- Push button on a laboratory instrument's panel. It passes a finger's press through a cover foil to a small switch, and must not fall out of the panel.
- Datum: back face of the panel plate, on the button's axis.
- Plate: 2 mm thick, with an 11 mm hole. The foil lies across its front, 2 mm ahead of the datum. Round the hole the front is recessed 0.3 mm, 18 mm across and free of adhesive, so that the foil can flex.
- Switch: its 3.5 mm plunger ends 3 mm behind the datum and moves 0.3 mm; its 6 mm square body starts 4.5 mm behind.
- The switch must never be held shut at rest, whatever the tolerances of plate and board.
- The closest buttons are 15 mm apart.
- Press: up to 4.5 N. The foil keeps liquid away.
- Six per machine, 12,000 a year.

At 12,000 a year a small ABS moulding suits: the button carries 4.5 N, and the foil shields it from solvent.

The 10.5 mm body has 0.25 mm of play round it in the hole. Behind the plate a 12.9 mm flange overlaps the hole by 0.95 mm a side, so the button is captive without a clip. Neighbouring flanges stay 2.1 mm apart.

Resting on the plunger, the flange lies 0.4 mm short of the plate. Without that float, a board sitting slightly close would press the flange on the plate and the plunger into its switch. The top stays 0.1 mm under the foil for the same reason.

The inside is hollow, with a 1.5 mm roof and 1.2 mm walls, because a solid 10.5 mm disc would sink as it cools. A central stem, 2.2 mm at its tip, meets the plunger: 4.5 / 3.8 mm² = 1.2 MPa.

The part in FreeCAD (millimetres):

```python
"""Key. z = 0 lies 1.5 mm ahead of the plate's back face, and z points to the foil."""

import FreeCAD as App
import Part
from FreeCAD import Vector

KEY_D = 11
KEY_FOOT, KEY_FLOAT = -3.1, 0.4  # the float keeps a key from resting its switch shut
REBATE = 1.5
FASCIA_T = 2
PANEL_BOARD = -9.5


def turned(points):
    """Revolves a section of (radius, height)."""
    wire = Part.makePolygon([Vector(x, 0, z) for x, z in points + points[:1]])
    return Part.Face(wire).revolve(Vector(0, 0, 0), Vector(0, 0, 1), 360)


KEY_TOP = FASCIA_T - REBATE - 0.1

r, top = KEY_D / 2 - 0.25, -REBATE - KEY_FLOAT
key = turned([(0, KEY_TOP), (r - 0.1, KEY_TOP), (r, top), (r + 1.2, top), (r + 1.2, KEY_FOOT), (r - 1.2, KEY_FOOT),
              (r - 1.3, KEY_TOP - 1.5), (1.2, KEY_TOP - 1.5), (1.1, PANEL_BOARD + 5), (0, PANEL_BOARD + 5)])

rim = [e for e in key.Edges if isinstance(e.Curve, Part.Circle) and abs(e.CenterOfMass.z - KEY_TOP) < 0.01]
result = key.makeFillet(0.6, rim)
Part.show(result)
```
